- Moving disc of a compressor's intake valve. Suction opens it downward, a light spring closes it against backflow, and a piston rod can push it shut.
- Datum: the seat, a flat ring facing down with a 66 mm opening. The disc must seal here.
- Rod: 9.92 mm across, upright on the valve's axis; it also guides the disc. At rest its tip is 20 mm below the seat, and it rises by 12 mm. It pushes with up to 2,200 N (17.6 bar on a 40 mm piston).
- Required opening: 12 mm, ending on the rod's tip.
- Spring: 17.6 mm inside, 85 mm free length, 0.22 N/mm, standing 75 mm below the seat.
- Chamber round the disc: 100 mm bore.
- Pressure from below after a stop: up to 17.6 bar.
- Air with oil mist, 85 °C; 200 pieces a year.

The spring decides the material. With the disc shut it is 67 mm long and pushes with 18 x 0.22 = 4 N. In aluminium this disc weighs about 1.2 N, so enough force is left to close it. In brass it would weigh 3.9 N and might hang open.

The rod's tip rests 20 mm down and the disc must open by 12, so the guide bore ends 8 mm below the sealing face. That is also the plate's thickness. Backflow at 17.6 bar bends it over the opening with 1.24 x 1.76 x 33² / 8² = 37 MPa. The rod's push in the middle, on a tip of 4.5 mm radius, gives 3 x 2,200 / (2π x 8²) x (1 + 1.3 x ln(33 / 4.5)) = 59 MPa. Even together they make 96 MPa, which 6061-T6 takes easily with its yield strength of 240 MPa.

At 82 mm across, the disc leaves 2,570 mm² to the chamber wall, slightly more than the lift gives at the seat: π x 66 x 12 = 2,490 mm².

The 16 mm stem fits inside the spring. Its bore is 40 mm deep, so at least 28 mm of rod guides the disc. A 3 mm side hole lets air in and out of this bore. Over about the last 3 mm of opening the rod covers the hole, and the air passes through the 0.08 mm of play round the rod. Stem and bore are turned in one chucking. An O-ring in the face does the sealing. It must be glued into its groove, or the flow can lift it out.

The part in OpenSCAD (millimetres):

```openscad
// Intake disc. Suction draws it down onto the piston's rod; its own spring shuts it against backflow.

$fn = 192;
eps = 0.01;

GROOVE_W = 1.4;  // for O-rings, in cords
GROOVE_DEPTH = 0.75;
INTAKE_ROD = 10;
DISC_D = 82;
DISC_T = 8;
DISC_STEM = [16, 48];  // diameter, length
DISC_GUIDE_L = 40;
DISC_RING = [72, 2];  // bore, cord
DISC_VENT = 3;

stem = DISC_STEM[0];
length = DISC_STEM[1];

// The disc on its stem, chamfered at both ends.
module stepped(lead) {
    rotate_extrude()
        polygon([
            [0, -length],
            [stem / 2 - lead, -length],
            [stem / 2, -length + lead],
            [stem / 2, -DISC_T],
            [DISC_D / 2, -DISC_T],
            [DISC_D / 2, -lead],
            [DISC_D / 2 - lead, 0],
            [0, 0]
        ]);
}

// A face groove. The O-ring fits its outer wall; backflow presses the ring inward.
module face_groove(bore, cord) {
    outside = bore / 2 + cord;
    depth = GROOVE_DEPTH * cord;
    translate([0, 0, -depth])
        linear_extrude(depth + eps)
            difference() {
                circle(outside);
                circle(outside - GROOVE_W * cord);
            }
}

difference() {
    stepped(lead = 0.5);

    // guide for the piston's rod
    translate([0, 0, -length - eps])
        cylinder(d = INTAKE_ROD, h = DISC_GUIDE_L + eps);

    // vent, from the side of the stem into the guide
    translate([0, 0, -DISC_T - 5])
        rotate([0, 90, 0])
            cylinder(d = DISC_VENT, h = stem / 2 + eps);

    face_groove(DISC_RING[0], DISC_RING[1]);
}
```
